- Fixed axle for a rope sheave that sits in a slot in a plate.
- Datum: sheave centre; the axis lies 5 mm off the plate's face.
- Slot: 22 mm wide, so the plate begins 11 mm to each side.
- Plate: 6.6 mm screw holes 20 mm to each side of centre.
- On the pin: a 6202 bearing, bore 15, width 11, and a 5.3 mm spacer on each side of it.
- Load: the rope turns half round the sheave and can reach 1,640 N, so 3.3 kN along the plate's face.
- The pin doesn't turn; the sheave does.
- Splashed with mortar.
- Needed: 600 a year.

Separate brackets would hold a plain pin, but they stand out and add parts. Here the pin carries its own feet: a flat at each end, 5 mm from the axis, lies on the plate and takes an M6 thread.

Supported at the screws, the pin bends with 1,640 × (20 − 2.75) = 28 N m. A 15 mm round has 331 mm³, so the stress is 85 MPa, easy for C45. Each screw takes 1,640 N across it, or about 80 MPa.

The bar is turned to 15.01 mm, a light press in the bearing's inner ring, and 54 mm long with 0.8 mm chamfers to start it. The flats are then milled from 10.5 mm outward, just inside the slot's edge, so the full round never rides on the plate.

The part in CadQuery (millimetres):

```python
"""Sheave pin. Its flats lie on the plate that it is screwed to."""

import cadquery as cq

SHEAVE_SLOT = 22
PIN_FLAT = 5
PIN_SCREW = 20
PIN_HALF = 27
SIDES = (-1, 1)

r = 7.505
pin = cq.Workplane("XY").circle(r).extrude(PIN_HALF, both=True).faces("<Z or >Z").edges().chamfer(0.8)

flats = (
    cq.Workplane("XY")
    .pushPoints([(PIN_FLAT, 0, s * (SHEAVE_SLOT / 2 - 0.5 + 10)) for s in SIDES])
    .box(5, 20, 20, centered=(False, True, True))
)
screws = (
    cq.Workplane("YZ")
    .pushPoints([(0, s * PIN_SCREW) for s in SIDES])
    .circle(3)
    .extrude(10, both=True)
)

result = pin.cut(flats).cut(screws)
```
